Anyone, including a startled child, must be able to stop a robotic mower by hitting this control on its top, at the middle or at either end. Take the deck as z = 0, with y across the mower. Two guide bores at y = ±36, at least 7.25 mm wide, and one of 4.65 mm at y = 0 run from z = -13 to 3. The switch's plunger waits at z = -13 under the middle bore and trips after 0.7 mm of its 3.4. Two 16.8 mm springs round the outer bores push the control up from z = 1, the top of a rubber seal 19 mm wide; washers held by 2.9 mm screws catch it from below, and it may travel 3 mm. Lids leave 30 mm free on either side of its centre line when shut and 23 when open, and the body around it 70 mm toward each end. Sun, rain and hard slaps are normal. Yearly need: 20,000.

A stop control must be found without looking and work however it is struck. I make it 120 mm long and 44 wide, standing 14 mm above the deck, and mould it in red ASA, which keeps its colour in the sun.

- **Guides:** two posts, 6.7 mm at the tip, run down to z = -13, where the washers are screwed on.
- **Switch:** a central stem ends at the same level and touches the plunger without a gap.
- **Pressed at one end:** the button tilts about the far post. Tripping takes 0.7 mm at the middle, a tilt of 0.7 / 36, or 1.1 degrees. The posts' play of about 0.55 mm over 16 mm allows nearly 2 degrees.
- **Slaps:** the rim stands 3 mm above the deck and lands on it at full travel, which leaves the plunger 0.4 mm. Without ribs the roof bends further than that. A slap of 500 N over 80 mm of its length presses with 0.16 N/mm² on the 38 mm between the walls, and bends it by 0.028 × 0.16 × 38⁴ / (2000 × 2.1³), or 0.5 mm, even with its edges clamped; the stem then drives the plunger against its end. So I put two ribs under the roof, 1.3 mm thick, 11 mm to either side of the centre line, from y = -25 to 25 and down to the rim's level. They land on the deck too, 0.9 mm clear of the seal. Over the 20.7 mm between them the roof bends by 0.142 × 0.16 × 20.7⁴ / (2000 × 2.1³), or 0.23 mm, even if the ribs don't clamp it, and the plunger stays off its end.
- **Cap:** 2.2 mm side walls, a 2.5 mm roof, a chamfered top edge and a face sunk 0.4 mm, which leaves 2.1 mm of roof under it.

CAD program (FreeCAD, mm):

```python
"""Stop button. Heights count from the ground: the deck, z = 0 in the brief, lies at 238 here, and the button's centre line at x = -70."""

import math
import FreeCAD as App
import Part
from FreeCAD import Vector

SIDES = (-1, 1)
SMALL_PILOT_D = 2.3
STOP_DECK_Z = 238
STOP_X, STOP_L, STOP_W, STOP_TOP = -70, 44, 120, 252
STOP_WALL, STOP_TRAVEL = 2.5, 3
STOP_POSTS = [(STOP_X, s * 36) for s in SIDES]
STOP_POST_D, STOP_STEM_D, STOP_POST_Z = 7, 4.4, 225
STOP_RIB_X, STOP_RIB_HALF, STOP_RIB_T = 11, 25, 1.3  # from the centre line, half length, thickness at the roof


def tan(degrees):
    return math.tan(math.radians(degrees))


def outline(plan, z, grow=0):
    """The wire at z round plan (x0, x1, half width, corner radius), larger by grow all round."""
    x0, x1, half, r = plan
    x0, x1, half = x0 - grow, x1 + grow, half + grow
    if not r:
        corners = [Vector(x0, half, z), Vector(x1, half, z), Vector(x1, -half, z), Vector(x0, -half, z)]
        return Part.makePolygon(corners + corners[:1])
    r += grow
    m = r * (1 - math.sqrt(0.5))
    runs = [
        (Vector(x0, half - r, z), Vector(x0 + m, half - m, z), Vector(x0 + r, half, z)),
        (Vector(x1 - r, half, z), Vector(x1 - m, half - m, z), Vector(x1, half - r, z)),
        (Vector(x1, r - half, z), Vector(x1 - m, m - half, z), Vector(x1 - r, -half, z)),
        (Vector(x0 + r, -half, z), Vector(x0 + m, m - half, z), Vector(x0, r - half, z)),
    ]
    edges = []
    for run, following in zip(runs, runs[1:] + runs[:1]):
        edges.append(Part.Arc(*run).toShape())
        edges.append(Part.LineSegment(run[-1], following[0]).toShape())
    return Part.Wire(edges)


def block(plan, z0, z1, grow=0, draft=1):
    """An outline at z0, drawn to z1, toward which it narrows by the draft."""
    far = grow - abs(z1 - z0) * tan(draft)
    return Part.makeLoft([outline(plan, z0, grow), outline(plan, z1, far)], True, True)


def post(x, y, d, z0, z1, draft):
    """A boss or hole of diameter d at z0, narrowing toward z1 by the draft."""
    h = z1 - z0
    return Part.makeCone(d / 2, d / 2 - h * tan(draft), h, Vector(x, y, z0))


STOP_PLAN = (STOP_X - STOP_L / 2, STOP_X + STOP_L / 2, STOP_W / 2, STOP_L / 2 - 0.5)

foot, roof = STOP_DECK_Z + STOP_TRAVEL, STOP_TOP - STOP_WALL
button = block(STOP_PLAN, foot, STOP_TOP, draft=2)
button = button.makeChamfer(2.4, [e for e in button.Edges if abs(e.CenterOfMass.z - STOP_TOP) < 1e-4])
button = button.cut(block(STOP_PLAN, foot, roof - 1.5, -STOP_WALL + 0.3, 2))
button = button.cut(block(STOP_PLAN, roof - 1.5, roof, -STOP_WALL, 45))
button = button.cut(block(STOP_PLAN, STOP_TOP, STOP_TOP - 0.4, -5, 30))  # the sunk field of its face

for x, y in STOP_POSTS:  # guide posts
    button = button.fuse(post(x, y, STOP_POST_D - 0.3, STOP_POST_Z, roof, -0.5))
    button = button.cut(post(x, y, SMALL_PILOT_D + 0.05, STOP_POST_Z, roof, 0.5))

# stem that works the switch
button = button.fuse(post(STOP_X, 0, STOP_STEM_D - 0.5, STOP_POST_Z, roof, -0.6))

for s in SIDES:  # ribs that land on the deck with the rim, and keep a slap off the switch
    x = STOP_X + s * STOP_RIB_X
    button = button.fuse(block((x - STOP_RIB_T / 2, x + STOP_RIB_T / 2, STOP_RIB_HALF, 0), roof, foot, draft=0.6))

result = button.removeSplitter()
Part.show(result)
```
